A short block joins an end hip of a walking robot to the folded beam across the body's end. Taking the hip's swing axis at the block's mid-height as datum, with y along the block and z along the axis, hip plates lie at z = ±16 with M5 screws at x = ±6, y = 46.5 and 58.5 and a 5 mm dowel at (0, 52.5); the beam's upright inner face lies 75 mm from the datum along the direction (0.433, 0.866, 0.25), and the underside of its sloping flange 41.2 mm along (-0.217, 0.433, 0.875). The beam's bend has an inner radius of 3 mm, and the beam ends 9.8 mm short of the upper hip plate. A pulley of 37 mm radius with a 3 mm rope turns about the axis, and the rope must stay in when slack. The leg puts up to 160 N and 70 Nm into the hip; make two of this hand a year.

Because the hip leans and is turned, the beam's face crosses the block askew. A plain bar with its end sawn to that plane sits flat on the face for welding, so I use 25 x 32 mm 6061-T6, which welds. A second cut follows the sloping flange 1 mm below it, to clear the flange. The bend would need 1.5 mm: a sharp edge would stand 0.06 mm into it, so I chamfer that edge by 1 mm, rather than cut deeper into the hip plate's seat. The cut also takes more than half the mouth of the outer screw hole on the uphill side, which leaves the hip plate a seat on only one side of that screw.

At the hip the bar ends 38.5 mm from the axis. The 1.5 mm gap to the pulley's rim is half a rope, so the rope can't slip out. If the block took all 70 Nm in twist, the solid section would see about 16 MPa, so it needs no more than this.

The model, in CadQuery:

```python
"""End block left."""

import math
import cadquery as cq

HIP_Z = 423  # height of the six swing joints
END_X, END_Y = 230, 212  # place of the end hips
SLOPE, YAW = 30, 30  # hips lean down the body's slope; the end hips are turned fore and aft
CLEAR = {2: 2.4, 3: 3.4, 4: 4.5, 5: 5.5, 6: 6.6}
DOWEL_D = 5  # ISO 2338 m6 in H7 holes
ROPE = 3
SWING_R = 37
RAIL_W, RAIL_H = 25, 32
RAIL_START = SWING_R + ROPE / 2  # a rail's end stands so near the rim that a slack rope can't leave its groove
WING_HOLES = [(x, y) for x in (-6, 6) for y in (46.5, 58.5)]
WING_DOWEL = 52.5
BEAM_Y = 290
BEAM_Z = 429
BEAM_T = 3


def sin(a):
    return math.sin(math.radians(a))


def cos(a):
    return math.cos(math.radians(a))


def hip_frame():
    """On a swing axis: x down the body's slope, z along the axis."""
    return (
        cq.Location((END_X, END_Y, HIP_Z))
        * cq.Location((0, 0, 0), (0, 0, 1), YAW)
        * cq.Location((0, 0, 0), (0, 1, 0), SLOPE)
    )


NOSE = (BEAM_Y - BEAM_T - END_Y) / cos(YAW)


def rail_cut():
    """The upright plane that a rail's far end lies in; the rail runs from its hip along y."""
    return cq.Plane(origin=(0, NOSE, 0), normal=(sin(YAW) * cos(SLOPE), cos(YAW), sin(YAW) * sin(SLOPE)))


def beam_underside(relief):
    """The inside of an end beam's sloping face, as its end block sees it, lowered by a relief."""
    face = cq.Plane(origin=(END_X, BEAM_Y, BEAM_Z), xDir=(1, 0, 0), normal=(0, sin(SLOPE), cos(SLOPE)))
    return cq.Plane(hip_frame().inverse * cq.Location(face) * cq.Location((0, 0, -BEAM_T - relief)))


NOSE_RELIEF = 1  # clears the beam's sloping face
NOSE_CHAMFER = 1  # clears the beam's bend

cut, slope = rail_cut(), beam_underside(NOSE_RELIEF)

bar = (
    cq.Workplane("XY")
    .moveTo(0, RAIL_START + 80)
    .rect(RAIL_W, 160)
    .extrude(RAIL_H / 2, both=True)
    .faces(">Z")
    .workplane(origin=(0, 0, 0))
    .pushPoints(WING_HOLES)
    .hole(CLEAR[5])
    .pushPoints([(0, WING_DOWEL)])
    .hole(DOWEL_D)
)
for plane in (cut, slope):
    bar = bar.cut(cq.Workplane(plane).rect(500, 500).extrude(250))

# the edge between the two cuts
result = bar.edges(cq.selectors.DirectionMinMaxSelector(cut.zDir + slope.zDir)).chamfer(NOSE_CHAMFER)
```
